Design the screw that closes a split collar on an indexing head's spindle. A lever fixed to it is pushed by hand.

Heights are from the flat seat in the collar's upper jaw, along the screw's axis:
- Seat: at the bottom of a 7.5 mm hole, with a 5.5 mm clearance hole below it.
- Lower jaw: threaded M5 from -5.5 mm down to about -17 mm.
- Top plate: a 7.4 mm hole from 13 to 22 mm, which steadies the screw.
- Lever: its axis crosses the screw's at 29.2 mm and rises outwards at 29°. Its end is 4.45 mm in diameter, starts 0.8 mm from the screw's axis, and ends in an M3 thread 4 mm long. It is screwed home with retaining compound in thread and socket, which fills the play round its plain end.
- Hand load: 50 N at 28 mm radius, giving up to 1.7 kN of pull in the thread.
- Used at every indexing move, greased, among chips.

100 a year are needed.

One turned piece does three jobs: it pulls the jaws together, reaches up through the top plate and holds the lever. It is 42CrMo4, bought hardened and tempered. At the thread relief, 3.88 mm across, 1.7 kN gives 144 MPa of tension.

The M5 thread is 14 mm long, so about 8 mm engages in the lower jaw. Above it the 7.3 mm stem makes a shoulder that bears on the seat. It runs up 22.4 mm, which puts the 12 mm hub 0.4 mm clear of the top plate when the shoulder first touches.

The hub ends in a cone whose side leans nearly square to the lever, so the drill starts without wandering. A 4.5 mm socket takes the lever's plain end, and an M3 thread lies beyond it. The socket carries the hand's bending load; the small thread only keeps the lever in.

The model, in FreeCAD:

```python
"""Clamp screw."""

import FreeCAD as App
import Part
from FreeCAD import Vector

EDGE = 0.3  # edge break
PITCH = {3: 0.5, 4: 0.7, 5: 0.8, 6: 1, 13: 0.75}
HUB_TAP = (3, 4.8, 5.6)
UPRIGHT_H = 36
TOP_T = 9
SEAT_H = 5  # the screw's seat in the collar, over the axis
STEM_D = 7.4
STEM_PLAY, CLAMP_THREAD, CLAMP_THREAD_L = 0.1, 5, 14
HUB_D, HUB_H, HUB_CONE, HUB_TOP_D, HUB_GAP = 12, 6.5, 6.7, 5, 0.4
STEM_L = UPRIGHT_H / 2 + TOP_T + HUB_GAP - SEAT_H
LEVER_D = 4.5
LEVER_TILT = 29
LEVER_Z = STEM_L + 6.8
SOCKET_END = 0.8
LEVER_PLANE = App.Placement(Vector(0, 0, LEVER_Z), App.Rotation(Vector(1, 0, 0), 90 - LEVER_TILT))


def turned(outline):
    """An outline of (radius, z), closed to the axis and revolved."""
    points = [(0, outline[0][1]), *outline, (0, outline[-1][1]), (0, outline[0][1])]
    profile = Part.Face(Part.makePolygon([Vector(r, 0, z) for r, z in points]))
    return profile.revolve(Vector(0, 0, 0), Vector(0, 0, 1), 360)


def land(d, start, end, first=EDGE, last=EDGE):
    """Outline of one diameter, with a chamfer at its first and last edge."""
    r = d / 2
    return list(dict.fromkeys([(r - first, start), (r, start + first), (r, end - last), (r - last, end)]))


def stud(d, length):
    """Outline of a thread under a shoulder at z = 0, with its lead-in and relief."""
    depth, relief = 0.7 * PITCH[d], 2 * PITCH[d]
    return land(d, -length, -relief, depth, 0) + [(d / 2 - depth, -relief), (d / 2 - depth, 0)]


def tapped(d, depth, drilled):
    """A blind thread and its tap drill, down from z = 0."""
    core = (d - PITCH[d]) / 2
    return turned([(core, -drilled), (core, -depth), (d / 2, -depth), (d / 2, 0)])


CLAMP_OUTLINE = (land(STEM_D - STEM_PLAY, 0, STEM_L, 0, 0) + land(HUB_D, STEM_L, STEM_L + HUB_H, EDGE, 0)
                 + [(HUB_TOP_D / 2, STEM_L + HUB_H + HUB_CONE)])

screw = turned(stud(CLAMP_THREAD, CLAMP_THREAD_L) + CLAMP_OUTLINE)
socket_end = (LEVER_PLANE * App.Placement(Vector(0, 0, SOCKET_END), App.Rotation())).toMatrix()
socket = Part.makeCylinder(LEVER_D / 2, HUB_D)  # the socket carries the hand's force
screw = screw.cut(socket.transformed(socket_end))
screw = screw.cut(tapped(*HUB_TAP).transformed(socket_end))

result = screw
Part.show(result)
```
